- Sits on the motor of a toy quadcopter and turns the rotor's gear wheel.
- Datum: top face of the motor can, heights in mm.
- Motor shaft: 1.0 across, knurled, tip at 4.5. A collar 2.5 across stands 0.5 high round its foot.
- Gear wheel: acetal, 26 teeth, module 0.3, 20°, profile shift -0.25, on an axis 5.4 away. Its teeth lie between 1.35 and 3.95. It is pushed down into mesh after the pinion is in place.
- Ratio wanted: 2.6 to 1.
- Propeller blades pass above 7.4.
- Motor torque 0.8 mN m rated, 2.1 stalled; 30,400 rpm at full throttle. A blade strike can put 5.4 N on a tooth.
- Height on the shaft must come right without a gauge.
- Quantity: four per craft, 400,000 a year.

Ten teeth of module 0.3 give the ratio at the 5.4 mm centre. So few teeth are undercut at the root, so the profile is shifted outward by 0.25 module, which thickens them.

PA6 is tough under shocks and runs quietly on acetal. Injection moulding makes teeth and bore in one mould half, so they stay concentric at 30,400 rpm.

The bore is 0.95 mm, pressed on the 1.0 mm knurl, and leaves 0.68 mm of nylon up to the tooth roots. It is blind: its 0.6 mm floor stops on the shaft's tip, which sets the height by itself. The pinion then stands from 1.1 to 5.1, clear of the collar and past the wheel's teeth at both ends.

Because the wheel comes from above, the upper tooth ends are chamfered by 0.35 mm. A stalled motor loads a tooth with 2.1 / 1.5 = 1.4 N, about 6 MPa over the wheel's 2.6 mm width. A blade strike is the worst case: its 5.4 N makes about 23 MPa, still below the 40 MPa or so at which moist PA6 yields.

The model, in FreeCAD:

```python
"""Pinion, from its lower end: z = 0 lies 1.1 above the top face of the motor can."""

import math
import FreeCAD as App
import Part
from FreeCAD import Vector

MOTOR_SHAFT = 1
MODULE = 0.3
PINION_TEETH = 10
SHIFT = 0.25
DEDENDUM = 1.4
PINION_THIN = 0.03
ROOT_R, TOOTH_LEAD = 0.1, 0.35  # root radius; chamfer on the ends that slide into mesh
PINION_R = MODULE * (PINION_TEETH / 2 + 1 + SHIFT)
PINION_W, PINION_FLOOR = 4, 0.6  # the floor of its bore stops on the motor shaft's tip
TIGHT = 0.05


def gear_outline(teeth, shift, thin):
    """Involute teeth of 20 degrees with rounded roots, one of them on +x."""
    pitch = MODULE * teeth / 2
    base, root, tip = pitch * math.cos(math.radians(20)), pitch - MODULE * (DEDENDUM - shift), pitch + MODULE * (1 + shift)
    thick = MODULE * (math.pi / 2 + 2 * shift * math.tan(math.radians(20))) - thin

    def involute(r):
        angle = math.acos(min(base / r, 1))
        return math.tan(angle) - angle

    def point(r, turn, side):
        angle = turn + side * math.degrees(thick / (2 * pitch) + involute(pitch) - involute(r))
        return App.Rotation(Vector(0, 0, 1), angle).multVec(Vector(r, 0, 0))

    def root_arc(foot, end):
        """Arc that leaves the foot of the flank radially and stops at end."""
        chord = end - foot
        across = chord - foot * (chord.dot(foot) / foot.dot(foot))
        centre = foot + across * (chord.dot(chord) / (2 * across.dot(across)))
        middle = (foot - centre) + (end - centre)
        middle = centre + middle * ((foot - centre).Length / middle.Length)
        return Part.Arc(end, middle, foot).toShape()

    edges, past = [], math.degrees(ROOT_R / (root + ROOT_R))

    def flank(turn, side):
        """Edges of one side of a tooth, from root to tip."""
        foot = point(root + ROOT_R, turn, side)
        curve = Part.BSplineCurve()
        curve.interpolate([point(base + (tip - base) * (k / 4) ** 1.5, turn, side) for k in range(5)])
        return [root_arc(foot, point(root, turn + side * past, side)),
                Part.LineSegment(foot, point(base, turn, side)).toShape(),
                curve.toShape()]

    for turn in (360 * k / teeth for k in range(teeth)):
        edges += flank(turn, -1)
        edges.append(Part.LineSegment(point(tip, turn, -1), point(tip, turn, 1)).toShape())
        edges += reversed(flank(turn, 1))
        edges.append(Part.LineSegment(point(root, turn + past, 1), point(root, turn + 360 / teeth - past, -1)).toShape())
    return Part.Face(Part.Wire(edges))


out = PINION_R + 0.1
pinion = gear_outline(PINION_TEETH, SHIFT, PINION_THIN).extrude(Vector(0, 0, PINION_W))

lead = Part.Face(Part.makePolygon([
    Vector(0, out, PINION_W - TOOTH_LEAD - 0.1),
    Vector(0, out, PINION_W),
    Vector(0, PINION_R - TOOTH_LEAD, PINION_W),
    Vector(0, out, PINION_W - TOOTH_LEAD - 0.1),
]))
pinion = pinion.cut(lead.revolve(Vector(0, 0, 0), Vector(0, 0, 1), 360))

sink_r = MOTOR_SHAFT / 2 + 0.15
pinion = pinion.cut(Part.makeCylinder((MOTOR_SHAFT - TIGHT) / 2, PINION_W - PINION_FLOOR))
pinion = pinion.cut(Part.makeCone(sink_r, 0, sink_r / math.tan(math.radians(60 / 2))))

result = pinion
Part.show(result)
```
